A toy robot's head needs a chin with cheeks that sweep back on both sides, fixed by one M4 screw to the flat front of a neck bracket 9.5 mm wide. From that screw's axis, the underside of the face begins 7.5 mm higher up, and the child may set the chin about 6° askew without touching it. The piece carries nothing but knocks from handling, must have no sharp ends, and is needed 30,000 times a year.

One strip across the neck does the job, with both ends bent back by 42°. The flat middle is 11 mm wide, so the bends start 0.75 mm outside the 9.5 mm bracket and the strip seats flat under its screw.

At 9.5 mm wide the strip reaches 4.75 mm above the screw, which leaves 2.75 mm below the face. Set 6° askew, a tip about 15 mm out rises by 15 × sin 6° = 1.6 mm, which still clears. The finished chin is about 30 mm across. Each cheek has a 4.2 mm hole 13 mm along the blank from the screw, with the round end struck about it.

The material is 0.75 mm mild steel DC01, which can be straightened by hand after a knock. Holes, outline and both bends are made in a progressive die; tumbling dulls the edges before nickel plating.

The part in CadQuery (millimetres):

```python
"""Jaw, lying on its front face: z is the screw's axis and points to the back of the head, y is the height."""

from math import cos, radians, sin
import cadquery as cq

HOLE = 4.2
T = 0.75  # every sheet piece, gauge
STRIP_W = 9.5
BEND_R = T
JAW_FLAT, JAW_BEND, JAW_HOLE = 5.5, 42, 13


def k_factor(radius):
    return 0.38 if radius <= T else 0.43 if radius <= 3 * T else 0.5


def allowance(angle, radius):
    """The length of flat strip that goes into a bend."""
    return radians(angle) * (radius + k_factor(radius) * T)


def bend_point(angle, radius):
    """A point of the bend's section, angle degrees into the bend."""
    a = radians(angle)
    return JAW_FLAT + radius * sin(a), BEND_R + T - radius * cos(a)


# Half of the flat middle, with its bend
half = (
    cq.Workplane("XZ")
    .lineTo(JAW_FLAT, 0)
    .threePointArc(bend_point(JAW_BEND / 2, BEND_R + T), bend_point(JAW_BEND, BEND_R + T))
    .lineTo(*bend_point(JAW_BEND, BEND_R))
    .threePointArc(bend_point(JAW_BEND / 2, BEND_R), (JAW_FLAT, T))
    .lineTo(0, T)
    .close()
    .extrude(STRIP_W / 2, both=True)
)

# The sloping wing, with a round end about its hole
x, z = bend_point(JAW_BEND, BEND_R + T)
slope = radians(JAW_BEND)
reach = JAW_HOLE - JAW_FLAT - allowance(JAW_BEND, BEND_R)
wing = (
    cq.Workplane(cq.Plane((x, 0, z), (cos(slope), 0, sin(slope)), (-sin(slope), 0, cos(slope))))
    .moveTo(0, -STRIP_W / 2)
    .lineTo(reach, -STRIP_W / 2)
    .threePointArc((reach + STRIP_W / 2, 0), (reach, STRIP_W / 2))
    .lineTo(0, STRIP_W / 2)
    .close()
    .moveTo(reach, 0)
    .circle(HOLE / 2)
    .extrude(T)
)

result = (
    half.union(wing)
    .mirror("YZ", union=True)
    .cut(cq.Workplane("XY").circle(HOLE / 2).extrude(2 * T, both=True))
)
```
